Between a truck's hood and its mast, the battery bay's side plate lies deeper than the bodywork. Close that recess so that nothing catches in it.

Measure outward from the side plate's face, forward from the rear faces of two tabs, and up from the floor. Each tab reaches 40 mm out and takes two M6 screws from behind, 28 mm out, at 216 and 284 mm up and at 716 and 784 mm up. The bodywork in front ends 193 mm forward. The bay's lid overhangs 48 mm outward, with its underside 808 mm up, and should meet the cover's face. Along the lid's front edge a lip hangs down to 793 mm up, its rear face 188 mm forward. There are no tabs at the front.

A bumper, 135 to 175 mm up, leaves 90 mm outward. The cover gets knocked by pallets and feet, and comes off now and then. 150 a year.

A plain channel does it: 3 mm DC01, laser-cut and bent twice, with a flank 188 mm deep and two flanges 47 mm wide. The flank stands 48 mm out, level with the lid's edge. The flanges stop 1 mm short of the side plate, so paint and weld distortion do not hold the cover off.

Only the rear flange has screws, four in 6.6 mm holes. The front flange is plain. It stiffens the edge, and if a knock pushes the flank in, it meets the side plate after 1 mm.

The cover runs from 35 mm above the floor to 807, just under the lid, and leaves 8 mm to the bodywork in front and 3 mm to the lid's lip, so it slides out toward the bumper without touching any of them. There its top is tipped clear of the lid's edge and it lifts off.

The model, in CadQuery:

```python
"""Side cover. x runs outward from the truck's middle, with the side plate's face at 392; y runs backward, with the tabs' rear faces at 753; z runs up from the floor."""

import cadquery as cq

SKIRT_LOW = 35
BAY_TOP = 808
CHEEK_T = 12
COVER_T, COVER_FRONT, COVER_BACK = 3, 568, 756
SIDE_COVER_OUT = 440
TAB_PITCH = 68
TAB_EDGE = 20
TAB_Z = (750, 250)
OUTER_X = 380
CHEEK_X = OUTER_X + CHEEK_T
CLEAR = {3: 3.4, 4: 4.5, 5: 5.5, 6: 6.6, 8: 9, 10: 11, 12: 13.5}
SIDES = (-1, 1)


def bent_block(x, front, back, r):
    """A full-height block from the lip out to x, with its two outer upright edges rounded."""
    return (
        cq.Workplane("XY", origin=(lip, front, SKIRT_LOW))
        .box(x - lip, back - front, BAY_TOP - 1 - SKIRT_LOW, centered=False)
        .edges("|Z and >X")
        .fillet(r)
    )


def cover_screws(out, heights):
    return [(out - TAB_EDGE, z + s * TAB_PITCH / 2) for z in heights for s in SIDES]


t, out, lip = COVER_T, SIDE_COVER_OUT, CHEEK_X + 1
cover = bent_block(out, COVER_FRONT, COVER_BACK, 2 * t).cut(
    bent_block(out - t, COVER_FRONT + t, COVER_BACK - t, t)
)
screw_holes = (
    cq.Workplane("XZ", origin=(0, COVER_BACK, 0))
    .pushPoints(cover_screws(out, TAB_Z))
    .circle(CLEAR[6] / 2)
    .extrude(t)
)

result = cover.cut(screw_holes)
```
